Top plate of a small classroom robot car; 5,000 a year. Datum: car centre, at the underside of the drive board. x is left, y rearward, z up, in mm.

- Drive board, flush in the top: 1.6 thick, a cross of 23.2 × 57 and 39.2 × 17.2. Screws of 2.2 at (±7.7, ±11) run into housing posts, 4.3 across, that end at z -1.4. A slide switch stands on the board at (0, 26.6); its lever is worked from behind and reaches y 30.4.
- The cell stands below, on the centre: 16.5 across, its plus terminal 5.6 across and 1.1 high. It meets a contact 1 thick under the board. A reversed cell must not touch this.
- Gripper mount: M3 screws at (±17.5, -16), on a face at z 1.6. Users want two more M3 threads at (±16, 16).
- Card board: underside at z 7.6. The gripper mount's two screws also clamp it, on the mount's eyes, which are 6 high. It is pushed down with 30 N at y -23.5.
- Building-brick pins, 4.8 across: three a side at x ±24, 8 apart.
- Wheels below reach z -10.4.
- Dropped from tables.

The deck locates two boards, the housing and the gripper, so I mould it in ABS as one plate with everything standing on it or hanging from it. The mould parts under the 1.6 mm top plate and needs no slides.

A skirt 6 mm deep and 1.4 mm thick stiffens the edge. It also gives the brick holes a depth of 7.6 mm, in solid beams, with a 6.2 mm counterbore at each end.

Lugs 1.4 mm thick lie between the drive board and the housing posts, so the same four screws clamp all three. Half collars below them find the posts.

Two stops, 10.2 mm apart, also reach 1.4 mm down. The cell's terminal passes between them, but a reversed cell's flat end stops 0.4 mm short of the contact.

Rails end 0.2 mm under the card board from y -27 to -17. The mount's eyes carry the push on the card until the board has bent that far; then the rails back it. The M3 threads are metal inserts in 7.6 mm bosses; the front two are tied to the skirt, because they carry the gripper.

CAD program (FreeCAD, mm):

```python
"""Deck. z = 0 is the parting: the underside of the top plate and of the drive board."""

import math
import FreeCAD as App
import Part
from FreeCAD import Vector

DRAFT = 1
DEEP_DRAFT = 0.6  # on tall walls that locate something
WALL = 1.4
BRICK_PITCH = 8
BRICK_HOLE = 4.9
BRICK_RECESS, BRICK_RECESS_DEPTH = 6.2, 0.8
BEAM = 7.6
TAP_CLEAR = 2.5
LEAD_IN = 0.3
WHEEL_R = 18.5
GEARBOX_UP = 11.5
DECK_TOP, DECK_PLATE = 49, 1.6
DECK_Z = DECK_TOP - DECK_PLATE
DECK_SKIRT = BEAM - DECK_PLATE
DECK_X, DECK_SIDE_Y, NOSE_X, DECK_Y, NOSE_Y = 28, 13.2, 13.2, 30, 32
DECK_HOLE_X = 3 * BRICK_PITCH
INSERT_AT, INSERT_D, INSERT_L, MOUNT_SCREW_X = 2 * BRICK_PITCH, 4, 4, 17.5  # M3 heat-set inserts
MOUNT_SCREWS = [(MOUNT_SCREW_X, -INSERT_AT), (-MOUNT_SCREW_X, -INSERT_AT)]
INSERTS = [*MOUNT_SCREWS, (INSERT_AT, INSERT_AT), (-INSERT_AT, INSERT_AT)]  # the rear pair is left free for the user
BAY_X, BAY_Y, WING_X, WING_Y = 11.8, 28.7, 19.8, 8.8  # the cross-shaped bay of the drive board
FRONT_WALL_H, FRONT_CHAMFER, DECK_EDGE = 4.8, 1, 0.3
RAIL_H, RAIL_END_Y, REST_FROM_Y, REST_TO_Y, REST_GAP = 3.8, -9.5, -27, -17, 0.2  # the rails back the card board when a card is pushed in
FIN_Y, FIN_TOP_Y, SWITCH_GAP = 19.6, 26, 12
BOARD_SCREW_X, BOARD_SCREW_Y, LUG_T = 7.7, 11, 1.4
POST_FOOT_D, COLLAR_D, COLLAR_H = 4.6, 6.6, 1.5  # half collars under the lugs find the housing's posts
HOUSING_Z = WHEEL_R + GEARBOX_UP
HOUSING_FLOOR = 1.5
POST_H = DECK_Z - LUG_T - HOUSING_Z
CELL_STOP_X = 5.1
CELL_STOP_W = 1.4
CARD_GAP = 6
SIDES = (1, -1)


def lean(height, angle=DRAFT):
    return abs(height) * math.tan(math.radians(angle))


def corners(x, y):
    return [(x, y), (x, -y), (-x, -y), (-x, y)]


def mirrored(half):
    """The whole of an outline from its +x half."""
    return half + [(-x, *rest) for x, *rest in reversed(half)]


def block(x0, x1, y0, y1, z0, z1):
    return Part.makeBox(abs(x1 - x0), abs(y1 - y0), abs(z1 - z0), Vector(min(x0, x1), min(y0, y1), min(z0, z1)))


def taper(d0, d1, z0, z1):
    """A round post or hole along z: d0 at z0, d1 at z1."""
    low, high = (d0, d1) if z0 < z1 else (d1, d0)
    base = Vector(0, 0, min(z0, z1))
    if low == high:
        return Part.makeCylinder(low / 2, abs(z1 - z0), base)
    return Part.makeCone(low / 2, high / 2, abs(z1 - z0), base)


def post(d, z0, z1, draft=0.0):
    return taper(d, d - 2 * lean(z1 - z0, draft), z0, z1)


def bore(d, z0, z1, draft=0.0):
    """A hole of d at z0 that widens toward z1."""
    return taper(d, d + 2 * lean(z1 - z0, draft), z0, z1)


def lead_in(d, mouth, way):
    """Chamfers the mouth of a hole that runs on from there along way * z."""
    return taper(d + 2 * LEAD_IN, d, mouth, mouth + way * LEAD_IN)


def brick_hole(top, bottom):
    """A pin hole with both counterbores; it narrows toward the bottom, where the core pin ends."""
    return bore(BRICK_HOLE - 0.1, bottom, top, DEEP_DRAFT).fuse([
        bore(BRICK_RECESS, top - BRICK_RECESS_DEPTH, top),
        bore(BRICK_RECESS, bottom + BRICK_RECESS_DEPTH, bottom),
    ])


def outline(points, grow, z):
    """A closed wire at z through counterclockwise (x, y, corner radius), offset outward by grow."""
    spots = [Vector(x, y, z) for x, y, r in points]
    bends = []
    for i, spot in enumerate(spots):
        r = points[i][2]
        a = (spot - spots[i - 1]).normalize()
        b = (spots (i + 1) if False else spots[(i + 1) % len(spots)]) - spot
        b.normalize()
        out_a, out_b = Vector(a.y, -a.x, 0), Vector(b.y, -b.x, 0)
        corner = spot + (out_a + out_b) * (grow / (1 + out_a.dot(out_b)))
        if r:
            r = max(r + grow if a.cross(b).z > 0 else r - grow, 0)
        half = a.getAngle(b) / 2
        reach = r * math.tan(half)
        middle = corner + (b - a).normalize() * (r / math.cos(half) - r)
        bends.append((r, corner - a * reach, middle, corner + b * reach))
    edges = []
    for i, (r, start, middle, end) in enumerate(bends):
        if r:
            edges.append(Part.Arc(start, middle, end).toShape())
        edges.append(Part.LineSegment(end, bends[(i + 1) % len(bends)][1]).toShape())
    return Part.Wire(edges)


def drafted(points, height, angle=DRAFT, inset=0.0):
    """A prism from z = 0 to height that narrows by angle on the way."""
    return Part.makeLoft([outline(points, -inset, 0), outline(points, -inset - lean(height, angle), height)], True, True)


def prism(points, way):
    return Part.Face(Part.makePolygon(points + points[:1])).extrude(way)


top, rail, rest = DECK_PLATE, DECK_PLATE + RAIL_H, DECK_PLATE + CARD_GAP
slant = DECK_X + DECK_SIDE_Y
flank = [(DECK_X, DECK_X - slant, 4), (DECK_X, slant - DECK_X, 4)]

# the plate's ends lie inside the front wall and the rear fins
end_x = NOSE_X - 1.2
plate = drafted(mirrored([(end_x, end_x - slant, 0), *flank, (end_x, slant - end_x, 0)]), top)
plate = plate.makeChamfer(DECK_EDGE, [e for e in plate.Edges if e.CenterOfMass.z > top - 0.01])

seat = POST_FOOT_D - 2 * lean(POST_H - HOUSING_FLOOR, DEEP_DRAFT) + 0.15
collar = post(COLLAR_D, 0, -LUG_T - COLLAR_H, DRAFT)
collar = collar.cut(bore(seat, -LUG_T, -LUG_T - COLLAR_H, DRAFT))
collar = collar.cut(lead_in(seat, -LUG_T - COLLAR_H, 1))
collar = collar.cut(block(-COLLAR_D, COLLAR_D, 0, COLLAR_D, 0, -2 * COLLAR_D))

# the front wall and its rails; the rear fins
front = [(-NOSE_Y, 0), (RAIL_END_Y, 0), (RAIL_END_Y - 0.2, rail), (REST_TO_Y + 2, rail), (REST_TO_Y, rest - REST_GAP), (REST_FROM_Y, rest - REST_GAP), (REST_FROM_Y - 1, top + FRONT_WALL_H), (FRONT_CHAMFER - NOSE_Y, top + FRONT_WALL_H), (-NOSE_Y, top + FRONT_WALL_H - FRONT_CHAMFER)]
fins = [(FIN_Y, 0), (DECK_Y, 0), (DECK_Y, rest), (FIN_TOP_Y, rest), (FIN_Y + 0.1, top + 2)]
nose = drafted(mirrored([(NOSE_X, -NOSE_Y, 1), (NOSE_X, DECK_Y, 1)]), rest)
front_wall, rear_wall = [nose.common(prism([Vector(-DECK_X, y, z) for y, z in side], Vector(2 * DECK_X, 0, 0))) for side in (front, fins)]

# the rear wall is lower than the fins, and open at the switch
gap = mirrored([(SWITCH_GAP / 2, top), (SWITCH_GAP / 2 + 0.2, rail), (BAY_X - 1, rail), (BAY_X - 0.9, rest)])
rear_wall = rear_wall.cut(prism([Vector(x, 0, z) for x, z in gap], Vector(0, DECK_Y, 0)))

bay = mirrored([(BAY_X, -BAY_Y, 0.8), (BAY_X, -WING_Y, 0.8), (WING_X, -WING_Y, 0.8), (WING_X, WING_Y, 0.8), (BAY_X, WING_Y, 0.8), (BAY_X, BAY_Y, 0.8)])
deck = plate.fuse([front_wall, rear_wall]).removeSplitter()
deck = deck.cut(drafted(bay, rest, -DRAFT))

skirt = mirrored([(NOSE_X, -DECK_Y, 1), (NOSE_X, NOSE_X - slant, 0), *flank, (NOSE_X, slant - NOSE_X, 0), (NOSE_X, DECK_Y, 1)])
parts = [drafted(skirt, -DECK_SKIRT).cut(drafted(skirt, -DECK_SKIRT, -DRAFT, WALL))]
holes = []
for side in SIDES:
    # the beam that takes the brick holes
    beam_x, beam_y = (DECK_X - 0.5 - WING_X) / 2, 3 * BRICK_PITCH / 2
    beam = drafted(mirrored([(beam_x, -beam_y, 0), (beam_x, beam_y, 0)]), -DECK_SKIRT)
    parts.append(beam.translated(Vector(side * (WING_X + DECK_X - 0.5) / 2, 0, 0)))
    parts.append(block(-BAY_X - 0.5, BAY_X + 0.5, side * (BAY_Y - 1.1), side * (BAY_Y + 0.5), -LUG_T, 0))  # ledges under the board's ends
    stop = side * CELL_STOP_X, side * (CELL_STOP_X + CELL_STOP_W)  # only the cell's button passes these, so a reversed cell makes no contact
    parts.append(block(*stop, 2 - BOARD_SCREW_Y, BOARD_SCREW_Y - 2, -LUG_T, 0))
for x, y in corners(1, 1):
    parts.append(block(x * CELL_STOP_X, x * (INSERT_AT - 1), y * (BOARD_SCREW_Y - 2.5), y * (BOARD_SCREW_Y + 2.3), -LUG_T, 0))
for x, y in corners(BOARD_SCREW_X, BOARD_SCREW_Y):
    turned = collar.rotated(Vector(0, 0, 0), Vector(0, 0, 1), 0 if y > 0 else 180)
    parts.append(turned.translated(Vector(x, y, 0)))
    holes.append(bore(TAP_CLEAR, -LUG_T, 0).translated(Vector(x, y, 0)))
for side, (x, y) in zip(SIDES, MOUNT_SCREWS):  # ties the front inserts' bosses to the skirt
    tie = drafted([(4.6, -2.5, 0), (4.6, 2.5, 0), (0, 2.5, 0), (0, -2.5, 0)], top - INSERT_L - 1.5)
    tie = tie.rotated(Vector(0, 0, 0), Vector(0, 0, 1), side * 45 - 90)
    parts.append(tie.translated(Vector(x, y, 0)))
for x, y in INSERTS:
    at = Vector(x, y, 0)
    parts.append(post(INSERT_D + 3.6, 0, top - INSERT_L - 1.5, DRAFT).translated(at))
    holes.append(bore(INSERT_D - 0.1, top - INSERT_L, top, DEEP_DRAFT).translated(at))
    holes.append(bore(3.3, top - INSERT_L - 1.5, top - INSERT_L).translated(at))
for x in (-DECK_HOLE_X, DECK_HOLE_X):
    for y in (-BRICK_PITCH, 0, BRICK_PITCH):
        holes.append(brick_hole(top, -DECK_SKIRT).translated(Vector(x, y, 0)))

deck = deck.fuse(parts).removeSplitter()
result = deck.cut(holes).removeSplitter()
Part.show(result)
```
